Where a 15.82 mm chromed piston rod leaves an air cylinder, one replaceable piece must guide it, hold 8 bar and keep weld dirt out, with little side load because rollers further forward take the thrust. From the cylinder block's front face, its seat is 28.575 mm wide and 9 mm deep; ahead lie a 9.2 mm retaining flange with a 25.4 mm hole and then a 25.4 mm recess, 4.6 mm deep, in two side plates that must be centred on the rod. The stock seals are a rod U-cup 22.2 mm outside and 4 mm wide, a wiper 20.6 mm outside and 3.15 mm wide, and a 26 × 1.5 O-ring for the seat; 2,000 sets are built a year.

The rod slides directly in this piece, so it is phosphor bronze, with no separate bush. The bore, seal grooves and outer seats are turned in one chucking, which keeps them concentric.

The body is 28.525 mm across and 8.9 mm long. It is 0.1 mm shorter than its seat, so the flange clamps on the block and not on the bronze. Air at 8 bar pushes the cartridge forward with about 445 mm² × 0.8 = 356 N, which the shoulder passes to the flange.

A 25.35 mm nose continues to 22.5 mm overall. It passes the flange and enters the plates' recess by 4.3 mm, 0.3 mm short of its floor, and so centres both plates on the rod.

The U-cup lies near the pressure end and the wiper near the outer end, with 12 mm of 15.875 mm bearing bore between them. The O-ring groove overlaps the U-cup's groove slightly in length, and 2 mm of wall remains between their roots.

The part in CadQuery (millimetres):

```python
"""Rod cartridge. Z runs forward along the rod from the seat's floor, 9 mm behind the block's front face."""

import cadquery as cq

LEAD_IN = 0.4  # chamfer on bores and shaft ends
SLIP = 0.05  # play of a pilot, off the shaft
CORD_GROOVE_W = 2.0
CORD_GROOVE_H = 1.17
CUP_GROOVE_W = 4.4
ROD_BORE = 15.875
SEAT_D = 28.575
SEAT_L = 9
NOSE_D, CARTRIDGE_L = 25.4, 22.5
CARTRIDGE_BODY_L = SEAT_L - 2 * SLIP  # the flange bears on the block, not on this shoulder
ROD_CUP_D, ROD_CUP_AT, CARTRIDGE_RING_AT = 22.225, 1.5, 5.5
WIPER_D, WIPER_W, WIPER_AT, WIPER_MOUTH = 20.6, 3.15, 17.9, 18.5
CARTRIDGE_ROOT = SEAT_D - 2 * CORD_GROOVE_H


def half_section(*points):
    """Half the section of a round piece, as (radius, z) points, to be revolved about Z."""
    return cq.Workplane("XZ").polyline(points).close()


def groove(inner_d, outer_d, start, width):
    """A ring or a ring groove."""
    return half_section(
        (inner_d / 2, start), (outer_d / 2, start), (outer_d / 2, start + width), (inner_d / 2, start + width)
    ).revolve(360, (0, 0, 0), (0, 1, 0))


nose = cq.Workplane("XY").circle((NOSE_D - SLIP) / 2).extrude(CARTRIDGE_L)

cartridge = (
    cq.Workplane("XY")
    .circle((SEAT_D - SLIP) / 2)
    .extrude(CARTRIDGE_BODY_L)
    .union(nose)
    .faces(">Z")
    .edges()
    .chamfer(LEAD_IN)
    .faces(">Z")
    .workplane(origin=(0, 0, 0))
    .hole(ROD_BORE)
    .faces("<Z")
    .edges()
    .chamfer(LEAD_IN)
    .cut(groove(CARTRIDGE_ROOT, SEAT_D, CARTRIDGE_RING_AT, CORD_GROOVE_W))
    .cut(groove(0, ROD_CUP_D, ROD_CUP_AT, CUP_GROOVE_W))
    .cut(groove(0, WIPER_D, WIPER_AT, WIPER_W))
    .cut(groove(0, WIPER_MOUTH, WIPER_AT, CARTRIDGE_L - WIPER_AT))
)

result = cartridge
```
